This part closes the outer end of a small robot's wheel and holds the tyre's outer bead on the rim. It seats on a flat steel cap 101 mm across, which has five M3 threads, 6.8 mm deep, evenly spaced on a 94 mm circle. The bead lies round the cap and stands 1 mm proud of its face; beyond 110 mm diameter the tyre's wall swells outward. Nothing may stand more than 6 mm out from the cap's face, where it would scrape along walls and rubble. The ground is wet and stony. The robot has four wheels, so 160 are needed a year.

The job is to press a rubber bead 1 mm inward all round, and a flat plate does that. It is laser-cut from 3 mm 5052 sheet, which resists wet ground, and powder-coated orange.

At 110 mm across it overlaps the 101 mm cap by 4.5 mm, enough to cover the bead and stop where the tyre's wall begins to swell. Five M3 screws on the 94 mm circle are countersunk, so no head catches on stones. The countersinks are 1.7 mm deep and leave 1.3 mm of sheet under each head; 1.5 mm sheet would be cut right through. The outer face is 3 mm from the cap, half the room allowed.

CAD program (CadQuery, mm):

```python
"""Wheel disc. z runs outward along the wheel's axis, and the cap's face lies at z = 72."""

import cadquery as cq

CLEAR = {3: 3.4, 4: 4.5, 5: 5.5}
SUNK_D = {3: 6.72, 4: 8.96, 5: 11.2}
DISC_Z = 72
DISC_D = 110
DISC_T = 3
RIM_PCD = 94
RIM_SCREWS = 5

disc = (
    cq.Workplane("XY", origin=(0, 0, DISC_Z))
    .circle(DISC_D / 2)
    .extrude(DISC_T)
    .faces(">Z")
    .workplane()
    .polarArray(RIM_PCD / 2, 0, 360, RIM_SCREWS)
    .cskHole(CLEAR[3], SUNK_D[3], 90)
)

result = disc
```
